Between an arm's wrist spindle and the tool above it stands this part, upright and centred on the spindle's axis. Below, the spindle ends in a flat face 56 mm across, with a round spigot 41.5 mm in diameter and 12 mm high. Above comes a square flange of 120 mm, and at least 70 mm must stay open between that face and the flange for M8 screws, a cable gland and the cable's bend. The tool and its load weigh 106 kg together. The worst bending comes when 75 kg is set down on one edge of the tool, 230 mm off the axis. Forty a year are needed, for a dry workshop.

A load set down on one edge brings 75 × 9.81 × 0.23 = 170 N m. A 50 mm square tube with a 4 mm wall carries that with about 18 MPa when the load lies square to a flat side and 23 MPa when it lies toward a corner, so plain S235 is ample, and two saw cuts make the part.

The wall leaves 42 mm inside, so the spigot centres the tube with 0.5 mm of play before welding. The flat sides stand 3 mm inside the rim of the spindle's face, which gives the weld a ledge. The corners reach about 4.5 mm past the rim, so the flats have to carry the joint.

A length of 74 mm keeps the screws and the gland accessible and lifts the tool no more than it must.

The model, in FreeCAD:

```python
"""Tool post, drawn lying down: x points up along the spindle's axis, and x = 0 is the spindle's flat face."""

import FreeCAD as App
import Part
from FreeCAD import Vector

TUBE_R = 7
POST_SIDE = 50
POST_WALL = 4
POST_L = 74


def rounded_bar(w, h, r, start, length):
    """A solid bar that runs along x, with its four long edges rounded."""
    bar = Part.makeBox(length, w, h, Vector(start, -w / 2, -h / 2))
    long_edges = [e for e in bar.Edges if e.BoundBox.XLength > length / 2]
    return bar.makeFillet(r, long_edges)


def box_tube(w, h, wall, r, start, length):
    """A hollow bar that runs along x."""
    outer = rounded_bar(w, h, r, start, length)
    inner = rounded_bar(w - 2 * wall, h - 2 * wall, r - wall, start, length)
    return outer.cut(inner)


post = box_tube(POST_SIDE, POST_SIDE, POST_WALL, TUBE_R, 0, POST_L)

result = post
Part.show(result)
```
